Two carriages approach each other on one track, and a photoelectric switch on one must see a target on the other in time to stop both. The target mounts on the flat side of an aluminium stop block, which is 35 mm high there and has two M3 threads, one 12.7 mm above and one 12.7 mm below the datum. The switch looks along the travel, parallel to that side and 5.5 mm out from it, with its two lenses 4 mm above and below the datum; the face that it sees must stand 12 mm ahead of the threads. It carries no load, lives under a dust cover, and 60 a year are wanted.

A small angle does this: one leg against the block, the other across the light. It is laser-cut from 1.5 mm DC01, folded once and zinc plated.

The face leg reaches 14 mm out. Its flat part begins 3 mm from the block, after the bend, so the light at 5.5 mm lands on flat metal. Its front stands 12 mm ahead of the screws, as the switching distance requires.

Both legs are 34 mm high, just inside the 35 mm side. That reaches 13 mm past the centre of each lens, and leaves 2.6 mm of metal outside each 3.4 mm screw hole. The foot runs 8 mm behind the holes. Between a screw head and the face leg there are almost 8 mm, so a key goes in straight from the side.

The model, in build123d:

```python
"""Gap flag. Its foot lies on x = 0, against a striker's side; the gap sensor of the other carriage looks at its face."""

from build123d import *

CLEARANCE = {3: 3.4, 4: 4.5, 5: 5.5, 6: 6.6, 8: 9}  # ISO 273, medium
FLAG_T = 1.5
GAP_PITCH = 25.4
GAP_SCREWS = [(0, -GAP_PITCH / 2), (0, GAP_PITCH / 2)]
GAP_FLAG_H, GAP_FLAG_W, GAP_FLAG_FACE, GAP_FLAG_HEEL = 34, 14, 12, 8
HIGH = (Align.CENTER, Align.CENTER, Align.MAX)
UP, DOWN, FRONT, BACK, RIGHT, LEFT = (0, 0, 0), (180, 0, 0), (-90, 0, 0), (90, 0, 0), (0, 90, 0), (0, -90, 0)


def on(way, level, points):
    """Places on the face that looks that way at that level; each point gives the other two coordinates."""
    axis = {RIGHT: 0, LEFT: 0, FRONT: 1, BACK: 1, UP: 2, DOWN: 2}[way]
    return [Location((*p[:axis], level, *p[axis:]), way) for p in points]


def drilled(places, diameter, depth):
    with Locations(*places):
        Cylinder(diameter / 2, depth, align=HIGH, mode=Mode.SUBTRACT)


def outline(points, plane=Plane.XY):
    """A closed sketch through (u, v) corners; (u, v, radius) rounds that corner."""
    with BuildSketch(plane) as sketch:
        with BuildLine():
            Polyline(*[p[:2] for p in points], close=True)
        make_face()
        for u, v, radius in (p for p in points if len(p) == 3):
            fillet(sketch.vertices().sort_by_distance((u, v, 0))[0], radius)
    return sketch.sketch


t, face = FLAG_T, GAP_FLAG_FACE
section = [(0, -GAP_FLAG_HEEL), (0, face, 2 * t), (GAP_FLAG_W, face), (GAP_FLAG_W, face - t), (t, face - t, t), (t, -GAP_FLAG_HEEL)]
with BuildPart() as flag:
    extrude(outline(section), GAP_FLAG_H / 2, both=True)
    drilled(on(RIGHT, t, GAP_SCREWS), CLEARANCE[3], t)

result = flag.part
```
